The printer's front door hangs on two concealed hinges 528 mm apart, each held to the door by two M4 × 12 countersunk screws. This part gives one of those screws its thread inside the door. Once the door is closed up, nobody can reach behind it.

The screw passes the hinge's 3 mm leaf, a 1.5 mm liner and the 2 mm flange of a mild steel stile; the part sits against that flange. From the screw's axis, the cut-out for the hinge's body begins 13 mm away along the door's height, and the stile's outer edge is 10 mm away across it. The nearest other nuts start 18 mm away.

The door weighs about 13 kg, an estimate. With its weight 290 mm from the hinges, each takes 13 × 9.81 × 290 / 528 = 70 N sideways. One hinge may also carry all 128 N of weight. Room temperature, dry. Four to a door, 6,000 a year.

The 2 mm flange alone would give an M4 screw 2 / 0.7 = 2.9 turns of thread, too few for a hinge that is loaded at every opening. A 4 mm plate gives 5.7. The 12 mm screw has 12 − 6.5 = 5.5 mm left after leaf, liner and flange, so it fills the thread and stands 1.5 mm through.

The plate must stay put when the screw is turned, because no spanner reaches it. It is therefore laser-cut from DC01, welded to the mild steel stile and powder-coated.

It measures 16 × 22 mm with R2 corners. Across the door its edge lies 8 mm from the screw and the stile's edge 10 mm; along the door the figures are 11 and 13 mm. That leaves 2 mm of flange for the weld on those sides. With the hole in the middle it can be welded either way up. Tumbling takes off the burrs, so that it lies flat.

The part in CadQuery (millimetres):

```python
"""Nut plate."""

import cadquery as cq

END_PLATE_T = 4

plate = (
    cq.Workplane("XY")
    .rect(16, 22)
    .extrude(-END_PLATE_T)
    .edges("|Z")
    .fillet(2)
    .faces(">Z")
    .workplane(origin=(0, 0, 0))
    .hole(4)
)

result = plate
```
